Sixty of these sheets make the 30 mm stator stack of a ten-pole servo motor. Dimensions are from the motor's axis.

- Rotor: 34 mm across, turning inside; 0.2 mWb a pole over the full stack.
- Windings: twelve coils, each round its own tooth and wound in place. Each coil side takes 12 mm², plus 0.25 mm of film on the slot's walls and a lane of about 1 mm between neighbours.
- Housing: aluminium, bore 55 JS6, shrunk over the stack. It must still grip at 95 °C.
- End insulators: three 1.35 mm pegs at radius 25.6 mm, at 90, 210 and 330°, with one tooth centred on 90°.
- Quantity: 1.8 million a year.

At 1.8 million a year a progressive die is the only sensible tool, and a closed ring keeps the bore round without joining segments. The sheet is 0.5 mm M400-50A.

A 35 mm bore leaves a 0.5 mm air gap. The twelve teeth are 4.6 mm wide: 0.2 mWb through 4.6 x 30 mm is 1.45 T, below saturation. The ring behind the slots carries half a pole's flux and is about 3.1 mm at its thinnest, so it sees 1.1 T.

Slots reach out to 24.2 mm. Tooth shoes close them to a 2 mm mouth, which keeps the coils in and lets the wire through. Their corners have 0.6 mm radii that film can follow.

The outside is 55.10 ±0.04 mm, giving 0.05 to 0.15 mm of grip. Aluminium gains about 0.045 mm on steel by 95 °C, so the loosest stack still holds. The three 1.5 mm peg holes lie behind teeth, where the ring is widest.

The part in build123d (millimetres):

```python
"""Lamination."""

import math
from build123d import *

SHRINK = 0.1
SHEET_T = 0.5
STATOR_D = 55
STATOR_BORE = 35
TEETH, TOOTH_W, SHOE_R, SLOT_FLOOR, SLOT_MOUTH, SLOT_R = 12, 4.6, 18.6, 24.2, 2, 0.6
PEG_R = 25.6
PEG_D = 1.5
PEGS = 3
CUT = Mode.SUBTRACT


def spun(point, angle):
    """A point, or a corner with its radius, turned about the origin."""
    c, s = math.cos(math.radians(angle)), math.sin(math.radians(angle))
    return (point[0] * c - point[1] * s, point[0] * s + point[1] * c, *point[2:])


def polar(radius, angle):
    return spun((radius, 0), angle)


def outline(corners, plane=Plane.XY):
    """A sketch through corners (x, y) or (x, y, radius)."""
    area = sum(a[0] * b[1] - b[0] * a[1] for a, b in zip(corners, corners[1:] + corners[:1]))
    with BuildSketch(plane) as sketch:
        Polygon(*[corner[:2] for corner in (corners if area > 0 else corners[::-1])], align=None)
        for x, y, *radius in corners:
            if radius:
                fillet(sketch.vertices().sort_by_distance((x, y, 0))[0], radius[0])
    return sketch.sketch


def circles(centres, diameter, plane=Plane.XY):
    with BuildSketch(plane) as sketch:
        with Locations(*centres):
            Circle(diameter / 2)
    return sketch.sketch


def half_section(corners):
    """A sketch of (radius, z) corners, to be revolved about z."""
    return outline(corners, Plane.XZ)


def at_z(z):
    return Plane.XY.offset(z)


def rods(centres, diameter, zs, mode=Mode.ADD):
    extrude(circles(centres, diameter, at_z(zs[0])), zs[1] - zs[0], mode=mode)


def tube(bore, outside, zs):
    revolve(half_section([(bore / 2, zs[0]), (outside / 2, zs[0]), (outside / 2, zs[1]), (bore / 2, zs[1])]), Axis.Z)


HALF_SLOT = 180 / TEETH
PEG_HOLES = [polar(PEG_R, 90 + 360 / PEGS * k) for k in range(PEGS)]


def slot_side(inset, mouth):
    """One side of the slot that lies along +x: where the shoe ends, the shoe's root, the floor's corner."""
    flank, shoe = TOOTH_W / 2 + inset, SHOE_R + inset
    c, s = polar(1, HALF_SLOT)
    floor = SLOT_FLOOR - inset
    return [((shoe - s * mouth / 2) / c, mouth / 2), (*spun((shoe, -flank), HALF_SLOT), SLOT_R - inset), (floor, (floor * s - flank) / c, SLOT_R - inset)]


def both_sides(side):
    return side + [(x, -y, *radius) for x, y, *radius in side[::-1]]


def slot_corners(k, play=0):
    mouth = SLOT_MOUTH + 2 * play
    corners = both_sides([(STATOR_BORE / 2 - 1, mouth / 2), *slot_side(-play, mouth)])
    return [spun(corner, HALF_SLOT * (2 * k + 1)) for corner in corners]


with BuildPart() as part:
    tube(STATOR_BORE, STATOR_D + SHRINK, (0, SHEET_T))
    for k in range(TEETH):
        extrude(outline(slot_corners(k)), SHEET_T, mode=CUT)
    rods(PEG_HOLES, PEG_D, (0, SHEET_T), CUT)

result = part.part
```
